- Backbone of a wheelchair's swing-away footrest hanger. Datum: the crossing of its two straight axes; x back to the chair, z up.
- The level run ends at x = 60, closed by a push-in bumper.
- The other run slopes down and forward at 70° to the level. A 19 mm footplate tube slides in it by hand: 100 mm of adjustment plus 50 mm held.
- A band of 22.1 mm inside diameter surrounds the sloping run from 2 to 19 mm above its lower end. A bolt on the chair's side closes it with 3.1 kN; the run must then grip the inner tube.
- Lower end no lower than z = −215.
- Two steel hinge plates are welded on: one along the level run's side, 11 mm off the axis, the other saddled to a 22 mm diameter at z = −92.5 to −104.
- Bending between the plates: 97 Nm.
- Rain, road salt. 30,000 a year.

The band and the plates fix the outside at 22 mm. A 1.3 mm wall leaves a 19.4 mm bore, 0.4 mm over the footplate's tube. In S355 steel, which welds well, 97 Nm over 413 mm³ gives 235 MPa.

The tube is bent on a mandrel to a 44 mm centre-line radius, two diameters. The sloping leg measures 203.5 mm to the crossing of the axes. The bend takes 31 mm of that and leaves 172 mm straight for the 150 mm needed. The lower end reaches z = −195.

To grip, the bore must close by 0.4 mm, or 1.3 mm of circumference, so a 3 mm slit on the chair's side has room to spare. It is milled after bending and ends in a 6.5 mm hole, which spreads the stress that a square end would gather. The slit reaches 34 mm up, 15 mm past the band, so the wall under the band can close. Powder coats the outside; the bore stays bare to keep its clearance.

CAD program (CadQuery, mm):

```python
"""Tube. x up the long leg from the slit end; slit and bend face +z."""

from math import cos, radians, sin, tan
import cadquery as cq

TUBE_D, TUBE_CHAMFER = 22, 0.3
TUBE_WALL = 1.3  # the bore clears the footplate's 19 mm tube by 0.4
LEG_ANGLE, BEND_R = 70, 44
LONG_LEG, SHORT_LEG = 203.5, 60
SLIT_W, SLIT_L, SLIT_END_D = 3, 30.5, 6.5
TUBE_R = TUBE_D / 2


def turned(x, y, angle, origin=(0, 0)):
    """The point (x, y) of a frame that stands at origin, turned by angle."""
    c, s = cos(radians(angle)), sin(radians(angle))
    return origin[0] + x * c - y * s, origin[1] + x * s + y * c


bend_setback = BEND_R * tan(radians(LEG_ANGLE / 2))  # from the legs' corner to the bend's ends

centre_line = (
    cq.Workplane("XZ")
    .moveTo(0, 0)
    .lineTo(LONG_LEG - bend_setback, 0)
    .tangentArcPoint(turned(bend_setback, 0, LEG_ANGLE, (LONG_LEG, 0)), relative=False)
    .lineTo(*turned(SHORT_LEG, 0, LEG_ANGLE, (LONG_LEG, 0)))
)

tube = (
    cq.Workplane("YZ")
    .circle(TUBE_R)
    .circle(TUBE_R - TUBE_WALL)
    .sweep(centre_line)
    .faces("%PLANE")
    .edges(cq.selectors.LengthNthSelector(-1))
    .chamfer(TUBE_CHAMFER)
)

slit = (
    cq.Workplane("XY")
    .rect(2 * SLIT_L, SLIT_W)
    .extrude(TUBE_D)
    .union(cq.Workplane("XY").center(SLIT_L, 0).circle(SLIT_END_D / 2).extrude(TUBE_D))
)

result = tube.cut(slit)
```
